Stained microscope slides wait in xylene until a suction cup lifts them out one by one. A basket holds them and is carried in by hand.

Datum: floor of the basket's bay, at its centre.
- Holds 20 slides upright in one row: 25 to 25.5 wide, 75 long, 0.9 to 1.2 thick, lower edges 12 mm above the datum.
- Bay: 41.6 × 74.4 mm. The basket must find its place along the row within 0.2 mm either way.
- The pickup head comes down to 71 mm in front of the slides; only slides and handle may stand higher.
- Wire handle, 1.5 mm: legs 72.4 mm apart between centres, with hooks pointing 4.5 mm inward at a height of 50 mm. It must swing.
- Solvent has to drain off quickly when the basket is lifted.
- Load about 0.1 kg of glass; constant xylene.
- 750 a year.

Forty grooves in each of 750 baskets would be slow to mill, so this piece earns a mould. Acetal stands xylene and slides well against glass.

Twenty slots at 3.2 mm pitch take 63 mm of the bay. Each is 2.15 mm wide at the top of its ribs, for easy loading, and its 0.5° draft narrows it to 1.5 mm at the floor, which still passes a 1.2 mm slide. Across, the slots run from 26.6 to about 26 mm. The slides stand on narrow ledges along both sides; between these the floor is open. With a 60.8 × 24 mm window in each side wall, the solvent runs straight out.

The body is only 30 mm wide, so a foot of 40.8 × 74 mm locates it, with 0.2 mm at each end. The core forms slots and opening, and two mould slides form the windows. The 2.2 mm handle holes would need two more slides, so they are drilled in a jig. The body ends at 56 mm, below the pickup head.

The part in build123d (millimetres):

```python
"""Basket."""

import functools
import math
from build123d import *

RIGHT = (1, 0, 0)
REAR = (0, 1, 0)
UP = (0, 0, 1)
CUT = Mode.SUBTRACT
HERE = Location()


def about(middle, size):
    return middle - size / 2, middle + size / 2


SLIDE = (25, 75, 1)
SLIDE_POCKET = 25.6
DRAWER_W = 44
DRAWER_SHEET = 1.2
BASKET_W, BASKET_L, BASKET_H, BASKET_FOOT_L, BASKET_FLOOR, BASKET_PITCH, SLOTS = 30, 69, 56, 74, 12, 3.2, 20
BASKET_WALL, BASKET_DRAFT, BASKET_WINDOW_Z, BASKET_FOOT_Z = 2, 0.5, (22, 46), (1, 2.5)
BASKET_SLOT, BASKET_RIB_TOP = (26.6, 2.15), 49  # at the ribs' top; with their draft the slots are 1.5 wide at the floor
BASKET_SLOTS = [BASKET_PITCH * (k - (SLOTS - 1) / 2) for k in range(SLOTS)]
BAIL_HOLE = 2.2
BAIL_Z = 50
PLANES = {"x": (Plane.YZ, RIGHT), "y": (Plane.XZ, REAR), "z": (Plane.XY, UP)}  # sketches are in (y, z), (x, z) and (x, y)


def pull(sketch, axis, span, mode, at):
    plane, way = PLANES[axis]
    placed = at * Pos(Vector(way) * span[0]) * Location(plane) * sketch
    extrude(placed, amount=span[1] - span[0], dir=(at * Pos(way)).position - at.position, mode=mode)


def outline(corners):
    """A polygon; a third number rounds its corner."""
    with BuildSketch() as sketch:
        Polygon(*(c[:2] for c in corners), align=None)
        for u, v, radius in (c for c in corners if len(c) > 2 and c[2]):
            fillet(sketch.vertices().sort_by_distance((u, v))[0], radius)
    return sketch.sketch


def prism(axis, span, corners, mode=Mode.ADD, at=HERE):
    pull(outline(corners), axis, span, mode, at)


def block(x, y, z, r=0, axis="z", mode=Mode.ADD, at=HERE):
    """A box, its edges along the axis rounded by r."""
    u, v, span = {"x": (y, z, x), "y": (x, z, y), "z": (x, y, z)}[axis]
    prism(axis, span, [(u[0], v[0], r), (u[1], v[0], r), (u[1], v[1], r), (u[0], v[1], r)], mode, at)


def pads(axis, span, centres, size, r=0, mode=Mode.ADD, at=HERE):
    """A pattern of like rectangles."""
    with BuildSketch() as sketch:
        with Locations(*centres):
            RectangleRounded(*size, r) if r else Rectangle(*size)
    pull(sketch.sketch, axis, span, mode, at)


def rods(axis, span, centres, d, mode=Mode.ADD, at=HERE):
    with BuildSketch() as sketch:
        with Locations(*centres):
            Circle(d / 2)
    pull(sketch.sketch, axis, span, mode, at)


def holes(axis, span, centres, d, at=HERE):
    rods(axis, span, centres, d, CUT, at)


def drafted(size, v, top, bottom, angle, r=0, mode=Mode.ADD):
    """A rectangle about (0, v) at the height top, rounded by r, and growing by the angle toward the height bottom."""
    grow, sections = (top - bottom) * math.tan(math.radians(angle)), []
    for z, more in ((top, 0), (bottom, grow)):
        with BuildSketch(Plane((0, v, z))) as section:
            RectangleRounded(size[0] + 2 * more, size[1] + 2 * more, r + more) if r else Rectangle(size[0] + 2 * more, size[1] + 2 * more)
        sections.append(section.sketch)
    loft(sections, ruled=True, mode=mode)


def basket_room():
    """The slots and the room between them, as the mould's core forms them."""
    with BuildPart() as room:
        length = BASKET_SLOTS[-1] - BASKET_SLOTS[0] + BASKET_SLOT[1]
        drafted((BASKET_SLOT[0], length), 0, BASKET_RIB_TOP, BASKET_H, -BASKET_DRAFT)
        drafted((SLIDE[0] - 3, length), 0, BASKET_RIB_TOP, BASKET_FLOOR - BASKET_WALL, -BASKET_DRAFT)
        for y in BASKET_SLOTS:
            drafted(BASKET_SLOT, y, BASKET_RIB_TOP, BASKET_FLOOR, -BASKET_DRAFT)
    return room.part


def basket_foot_room():
    with BuildPart() as room:
        drafted((BASKET_W - 3, BASKET_L - 3), 0, BASKET_FLOOR - BASKET_WALL, 0, BASKET_DRAFT, 1)
    return room.part


def basket_window(side):
    with BuildPart() as window:
        block(sorted((side * SLIDE_POCKET / 2, side * 50)), about(0, SLOTS * BASKET_PITCH - 3.2), BASKET_WINDOW_Z, 1, "x")
    return window.part


@functools.cache
def basket_moulding():
    with BuildPart() as basket:
        foot, (parting, top) = (DRAWER_W - 2 * DRAWER_SHEET - 0.8, BASKET_FOOT_L), BASKET_FOOT_Z
        drafted((BASKET_W, BASKET_L), 0, BASKET_H, parting, BASKET_DRAFT, 2)
        pads("z", BASKET_FOOT_Z, [(0, 0)], foot, 3)
        fillet(basket.faces().filter_by(Plane.XY).sort_by(Axis.Z)[1].inner_wires()[0].edges(), BASKET_WALL / 2)
        drafted(foot, 0, parting, 0, -45, 3)
        add([basket_room(), basket_foot_room(), basket_window(-1), basket_window(1)], mode=CUT)
    return basket.part


with BuildPart() as basket:
    add(basket_moulding())
    holes("y", about(0, BASKET_FOOT_L), [(0, BAIL_Z)], BAIL_HOLE)

result = basket.part
```
